A rover's spectrometer checks itself against a white disc held low ahead of the nose. This part is the upright that hangs the disc's arm from the frame; one a year.

At the top it joins the rear face of the frame's aluminium nose plate, which is 84 mm high and 19 mm thick. At the bottom it carries a level arm of 31.75 mm square aluminium tube, whose axis lies 388 mm below the plate's lower edge. The disc sits on that arm 425 mm from the upright, 44° to the right of straight ahead. The belly sheet starts 37 mm behind the plate, so the upright has to fit in that gap.

Arm and disc weigh under 1 kg. What counts is a knock: allow 100 N at the disc in any direction. The disc must not shift afterwards. Cold to −35 °C, and regularly packed with snow.

A knock at the disc both bends and twists this post, so I want a closed section. Square tube also gives flat faces for welding to plate and arm. I take the arm's own size, 31.75 mm with a 3.2 mm wall, in 6061-T6. It fits the 37 mm gap with 5 mm to spare.

A sideways knock of 100 N acts 388 mm below the plate: 38.8 N m on a section modulus of 3.15 cm³ is 12 MPa, or 17 MPa across the corners. An upward knock, 425 mm out, bends the post nearly across its corners and gives 19 MPa, and a slanting one up to 26 MPa. All are far below yield, even beside a weld, so the disc comes back to its place.

The post is a plain length of 436 mm, sawn square at both ends. Its lower end stands on top of the arm, and its upper end laps 64 mm of the plate's height, which leaves room for long welds down both edges. There is nothing to bend. But the post needs a drain: its top is open, and the arm closes its foot but for two corners of the bore, which reach 2 mm past the arm's sides and which the weld will fill. Without a drain, melt water would stand in it, freeze and split the tube or its weld. So an 8 mm hole goes through its rear wall, centred 10 mm above the foot, which keeps it clear of the weld. The 6 mm of water that stays below the hole has room to freeze upward. An upward knock puts 10 MPa on that wall, a level one across the arm twists it with 8 MPa of shear, and the worst slant between them gives some 35 MPa at the hole's edge, which it bears easily.

The model, in CadQuery:

```python
"""Target post, lying along x: x = 0 is its foot, on top of the arm; y points ahead.

TARGET_Z and 830 are heights over the ground, of the arm's axis and of the post's upper end.
"""

import cadquery as cq

TUBE_WALL = 3.175
TARGET_POST = 31.75
TARGET_Z = 378
POST_DRAIN = (8, 10)  # diameter, and height over the foot: clear of the weld


def square_tube(size, length, wall=TUBE_WALL):
    return (
        cq.Workplane("YZ")
        .rect(size, size)
        .rect(size - 2 * wall, size - 2 * wall)
        .extrude(length)
    )


drain = (  # through the rear wall only
    cq.Workplane("XZ", origin=(POST_DRAIN[1], -TARGET_POST / 2, 0))
    .circle(POST_DRAIN[0] / 2)
    .extrude(2 * TUBE_WALL, both=True)
)

result = square_tube(TARGET_POST, 830 - TARGET_Z - TARGET_POST / 2).cut(drain)
```
